- Three hand-turned screws set a machine's width and are tied by two chains. The middle screw carries two sprockets side by side, the outer ones only one each. This part fills the empty place on an outer screw.
- Datum: the end face of the screw's bearing ring, 28.9 mm outside. Two places of 25 mm follow on a 20 mm journal, then a 28 mm collar at 50 mm.
- The empty place is next to the collar on one screw, and next to the bearing on the other.
- Each sprocket has a 6 mm wide key that stands 2.5 mm out of the journal. The screw is pushed in from the collar's side with this key already fitted.
- The neighbouring chain overhangs the place by 3 mm, 24 mm or more from the axis.
- Springs push the screws toward their bearings with 1,550 N in all, 517 N each, through this part.
- 80 a year.

The collar's push has to reach the bearing through whatever fills the empty place, so this is a solid steel sleeve, exactly 25 mm long. It is turned from S235 and zinc plated.

The bore is 20.2 mm, which slides over the 20 mm journal. It has a broached 6 mm keyway although no key stays in it. On one screw the sprocket's key must pass through the sleeve to reach its place, and a plain bore would stop it. The keyway reaches 12.9 mm from the axis, 0.4 mm beyond the key. Both sleeves are alike, so they can't be mixed up.

With 32 mm outside, 3.1 mm of metal remains over the keyway, and the chain clears it by 8 mm. One end is stepped to 28 mm over 2 mm. There only 1.1 mm remains over the keyway, and 0.3 mm at its corners on the chamfered face, but no key drives the sleeve. Even on that end's chamfered face the pressure is only 517 N / 234 mm² = 2.2 MPa.

The model, in OpenSCAD:

```openscad
// Sprocket spacer. z = 0 is its stepped end, which faces the bearing.
// On one screw this end lies on the bearing ring's end face, on the other 25 mm from it.

$fn = 96;

KEY = [6, 2.8];  // DIN 6885: width, depth in hub
TIE_HUB = 25;
SPACER_BORE = 20.2;
lead = 0.5;
eps = 0.01;

// A stepped shaft along z with chamfered ends. Each step is [diameter, where it ends].
module shaft(first, last) {
    r0 = first[0] / 2;
    r1 = last[0] / 2;
    rotate_extrude()
        polygon([
            [0, 0],
            [r0 - lead, 0], [r0, lead], [r0, first[1]],
            [r1, first[1]], [r1, last[1] - lead], [r1 - lead, last[1]],
            [0, last[1]]
        ]);
}

module keyed_bore(d, key, z0, z1) {
    translate([0, 0, z0 - eps])
        linear_extrude(z1 - z0 + 2 * eps)
            union() {
                circle(d = d);
                translate([0, -key[0] / 2])
                    square([d / 2 + key[1], key[0]]);
            }
}

difference() {
    shaft([28, 2], [32, TIE_HUB]);
    keyed_bore(SPACER_BORE, KEY, 0, TIE_HUB);
}
```
